Two folding blades are to be joined to the bell of a drone motor that turns at up to 4,400 rpm.

Datum: the bell's flat top and the motor axis.

- M4 threads in the bell at (±14, ±10) mm. The bell's top is 80 mm in diameter.
- A ground shaft head, 15.00 mm in diameter and 4 mm high, stands in the middle for centring.
- Blade pivots at (0, ±35). On each, a steel bush with a foot 14 mm in diameter and 2 mm deep is clamped by an M6 bolt from above. The blades' seats are 15 mm above the bell.
- A strap across the blades ties both bolts together, its middle 25.6 mm above the bell.
- Each blade pulls outward with 1.8 kN, 20 mm above the bell. Peak torque is 5 N m.
- The blades must swing freely to fold.

Make 12,000 a year, fit for spray and rain.

The hub is a low plate with two tall bosses, a shape that die casting gives at this number. A380 is cast with draft, and only seats and threads are machined. Its 3 to 4% of copper lets it pit in spray and rain, so the hub is painted after machining, over a conversion coat. The centring bore, the seats of bushes and blades, the M6 threads and the underside where it lies on the bell are masked, as 0.05 mm of paint would more than fill the 0.01 mm a side between bore and shaft head. These places keep only the conversion coat, about 0.001 mm thick, and the parts fitted there cover them.

The plate is 4 mm thick and lies on the bell. It is 38 mm wide at the screws and tapers toward the bosses, which lift the blades to 15 mm. Tall bosses alone would bend the plate. With the strap above, the pull splits by height: (20 − 2) / (25.6 − 2) = 76% goes to the strap, and about 0.43 kN stays in the plate, 5 MPa over the 23 x 4 mm left beside the centring bore.

The centring bore is 15.02 mm. It and the two 14 mm bush seats are bored in one set-up, because any offset between them is imbalance. The M6 threads run right through the bosses. The four screw holes are cast with clearance, since the shaft head does the centring.

CAD program (build123d, mm):

```python
"""Propeller hub, about the motor axis; the bell's flat top lies at z = 32."""

import math
from collections import namedtuple
from functools import cache
from build123d import *

DRAFT = 1.5
PITCH = {3: 0.5, 4: 0.7, 5: 0.8, 6: 1.0}  # ISO metric coarse
CLEAR = {3: 3.4, 4: 4.5, 5: 5.5}
BELL_TOP = 32
SHAFT_HEAD_D = 15
HUB_SCREWS = [(x, y) for x in (-14, 14) for y in (-10, 10)]
HUB_HALF = [(11.5, -47), (13, -26), (19, -15), (19, 15), (13, 26), (11.5, 47)]
HUB_T, HUB_BOSS_D, HUB_TOP, HUB_STOCK, PIVOT_R = 4, 19, 47, 0.4, 35
HUB_PILOT = SHAFT_HEAD_D + 0.02
BUSH_FOOT_D = 14
BUSH_FOOT_T = 2
UP, DOWN = (0, 0, 1), (0, 0, -1)
ON_END = (Align.CENTER, Align.CENTER, Align.MIN)
Bore = namedtuple("Bore", "at along d depth thread ream sink", defaults=[0, False, 0])  # thread: tapped length; sink: countersink diameter


def tan(degrees):
    return math.tan(math.radians(degrees))


def both_sides(half):
    """An outline from its right half."""
    return [*half, *((-x, y) for x, y in reversed(half) if x)]


def outline(points, plane=Plane.XY, radius=0):
    """A polygon on a plane, its corners rounded."""
    with BuildSketch(plane) as sketch:
        with BuildLine():
            Polyline(points, close=True)
        make_face()
        if radius:
            fillet(sketch.vertices(), radius)
    return sketch.sketch


def peg(at, along, d, length, taper=0, mode=Mode.ADD):
    """A round boss or core from a point, narrowing by taper degrees."""
    with Locations(Plane(origin=at, z_dir=along)):
        if taper:
            Cone(d / 2, d / 2 - length * tan(taper), length, align=ON_END, mode=mode)
        else:
            Cylinder(d / 2, length, align=ON_END, mode=mode)


def drill(bores):
    """Drilled holes with the drill's point; a thread is drawn at its major diameter."""
    for b in bores:
        core = b.d - PITCH[b.d] if b.thread else b.d
        with Locations(Plane(origin=b.at, z_dir=b.along)):
            Cylinder(core / 2, b.depth, align=ON_END, mode=Mode.SUBTRACT)
            if b.thread:
                Cylinder(b.d / 2, b.thread, align=ON_END, mode=Mode.SUBTRACT)
            if b.sink:
                Cone(b.sink / 2, 0, b.sink / 2, align=ON_END, mode=Mode.SUBTRACT)
            with Locations((0, 0, b.depth)):
                Cone(core / 2, 0, core / 2 / tan(59), align=ON_END, mode=Mode.SUBTRACT)


PIVOT_PLACES = [(0, -PIVOT_R), (0, PIVOT_R)]
HUB_BORES = [Bore((x, y, HUB_TOP), DOWN, 6, 19.5, 17.5) for x, y in PIVOT_PLACES]


@cache
def propeller_hub_casting():
    foot, top = BELL_TOP - HUB_STOCK, HUB_TOP + HUB_STOCK
    with BuildPart() as piece:
        extrude(outline(both_sides(HUB_HALF), Plane.XY.offset(foot), 9), HUB_T + HUB_STOCK, dir=UP, taper=DRAFT)
        for x, y in PIVOT_PLACES:
            peg((x, y, top), DOWN, HUB_BOSS_D - 1, top - BELL_TOP - HUB_T, -2 * DRAFT)
            peg((x, y, top), DOWN, BUSH_FOOT_D - 0.8, BUSH_FOOT_T, 2 * DRAFT, Mode.SUBTRACT)
            peg((x, y, top), DOWN, 4.6, top - foot, DRAFT, Mode.SUBTRACT)
        peg((0, 0, foot), UP, SHAFT_HEAD_D - 0.6, HUB_T + HUB_STOCK, DRAFT, Mode.SUBTRACT)
        for x, y in HUB_SCREWS:
            peg((x, y, foot), UP, CLEAR[4] + 0.2, HUB_T + HUB_STOCK, DRAFT, Mode.SUBTRACT)
    return piece.part


# Once machined, it gets a conversion coat all over, then paint; centring bore, seats, M6 threads and the face on the bell are masked
with BuildPart() as piece:
    add(propeller_hub_casting())
    split(bisect_by=Plane.XY.offset(BELL_TOP))
    split(bisect_by=Plane.XY.offset(HUB_TOP), keep=Keep.BOTTOM)
    peg((0, 0, BELL_TOP), UP, HUB_PILOT, HUB_T, mode=Mode.SUBTRACT)
    for x, y in PIVOT_PLACES:
        peg((x, y, HUB_TOP), DOWN, BUSH_FOOT_D, BUSH_FOOT_T, mode=Mode.SUBTRACT)
    drill(HUB_BORES)

result = piece.part
```
